Design the part that holds a flooded motor in the middle of an underwater thruster's duct. Datum: shaft axis z, pointing to the nose.
- Stator: 12 mm bore, z = 8 to 21, with a 2 mm square keyway at −x.
- Rotor and propeller hub: sweep radius 23 up to z = 22; the blades, radius 42.5, stay below z = 17.
- Shaft: 5 mm, in two flanged bushes, 7 mm outside and 6 mm long, seated from z = 7 and z = 38.
- Duct: four slots at 45, 135, 225 and 315°, 8.4 mm wide, floor at z = 18, outer wall at radius 51.15; radial M3 screws at z = 23.
- Nose cone: 46 mm across on z = 38, its lips reaching 2 mm into a 41 mm recess; 2.9 mm screws at radius 16.5, 135 and 315°.
- Motor lead: 6.5 mm, at radius 11.5, 45°.
- Load: 45 N thrust, 0.5 N m, both ways.
- Water flows past it.
- 96 a year.

Thrust, torque and bearings meet here, so hub, bearing tube and arms are one piece. It is printed in PA12 powder: the streamlined arms and hollow hub come without tooling.

The tube is 11.7 mm outside for the stator's 12 mm bore, with a small key against turning. Printed bores are not true enough for a shaft, so both bush seats are reamed in line. The bore is drawn and printed at 6.6 mm, then reamed to 7 mm: printed at 7 mm, it would leave the reamer nothing sure to cut. The bushes' middles stand 25 mm apart.

The hub starts at z = 23, 1 mm clear of the rotor. It is hollowed to a 5 mm floor and a 2.5 mm wall, and this recess centres the nose cone's lips.

The four arms are ellipses, 4.4 × 14 mm at the root and 3.6 × 9 mm at the tip, thin side to the flow. Each takes 11 N at 23 mm: about 3 MPa at the root from thrust, with some 2 MPa from torque. They end in 8 mm lugs with threaded inserts, since screws here are undone for repair.

The model, in CadQuery:

```python
"""Thruster base. Hub with the bearing tube, on four streamlined arms."""

import math
import cadquery as cq

PLAY = 0.3                          # across a printed seat
HUB_R = 23
BASE_BACK = 23
BASE_FRONT = 38
ARM_ANGLES, ARM_T, LUG_W, LUG_R, LUG_Z = (45, 135, 225, 315), 3.6, 8, (41, 51), (18, 28)
BUSH_D = 7
BORE_D = BUSH_D - 0.4               # as printed; reamed in line to BUSH_D
POST_D = 12
STATOR_Z = (8, 21)
LEAD_R = 11.5
LEAD_ANGLE = 45
NOSE_SCREW_R = 16.5


def polar(r, angle):
    return r * math.cos(math.radians(angle)), r * math.sin(math.radians(angle))


INSERT_D, INSERT_L = 4, 6
NOSE_SCREW_ANGLES = (135, 315)
NOSE_SCREWS = [polar(NOSE_SCREW_R, a) for a in NOSE_SCREW_ANGLES]
CONE_WALL = 2.5
LEAD_D = 6.5

post = (POST_D - PLAY) / 2
root_z = (BASE_BACK + BASE_FRONT) / 2
lug_z = sum(LUG_Z) / 2

# one arm along +x, with its lug and insert hole
lug = (
    cq.Workplane("XY", origin=(LUG_R[0], 0, LUG_Z[0]))
    .box(LUG_R[1] - LUG_R[0], LUG_W, LUG_Z[1] - LUG_Z[0], centered=(False, True, False))
)
arm = (
    cq.Workplane("YZ", origin=(HUB_R - 2, 0, root_z))
    .ellipse(ARM_T / 2 + 0.4, (BASE_FRONT - BASE_BACK) / 2 - 0.5)
    .workplane(offset=LUG_R[0] + 1 - (HUB_R - 2))
    .center(0, lug_z - root_z)
    .ellipse(ARM_T / 2, (LUG_Z[1] - LUG_Z[0]) / 2 - 0.5)
    .loft()
    .union(lug)
    .faces(">X")
    .workplane(origin=(LUG_R[1], 0, lug_z))
    .hole(INSERT_D, INSERT_L + 1.5)
)

base = (
    cq.Workplane("XZ")
    .polyline([(BORE_D / 2, STATOR_Z[0] - 1), (post - 0.5, STATOR_Z[0] - 1), (post, STATOR_Z[0] - 0.5), (post, STATOR_Z[1]), (7.5, STATOR_Z[1]), (7.5, BASE_BACK),
               (HUB_R, BASE_BACK), (HUB_R, BASE_FRONT), (BORE_D / 2, BASE_FRONT)])
    .close()
    .revolve(360, (0, 0, 0), (0, 1, 0))
)
for a in ARM_ANGLES:
    base = base.union(arm.rotate((0, 0, 0), (0, 0, 1), a))

# key for the stator
key = (
    cq.Workplane("XY", origin=(-POST_D / 2, 0, STATOR_Z[1] - 6))
    .box(2 - PLAY, 2 - PLAY, 6, centered=(True, True, False))
)

# hollow front, leaving the bearing tube and the screw bosses
front = cq.Workplane("XY", origin=(0, 0, BASE_FRONT))
bosses = front.pushPoints(NOSE_SCREWS).circle(4.5).extrude(-10)
pocket = front.circle(HUB_R - CONE_WALL).circle(7).extrude(-10).cut(bosses)

result = (
    base.union(key)
    .cut(pocket)
    .faces(">Z")
    .workplane(origin=(0, 0, BASE_FRONT))
    .pushPoints([polar(LEAD_R, LEAD_ANGLE)])
    .hole(LEAD_D + 0.6, BASE_FRONT - STATOR_Z[1])
    .pushPoints(NOSE_SCREWS)
    .hole(2.3, 10)
)
```
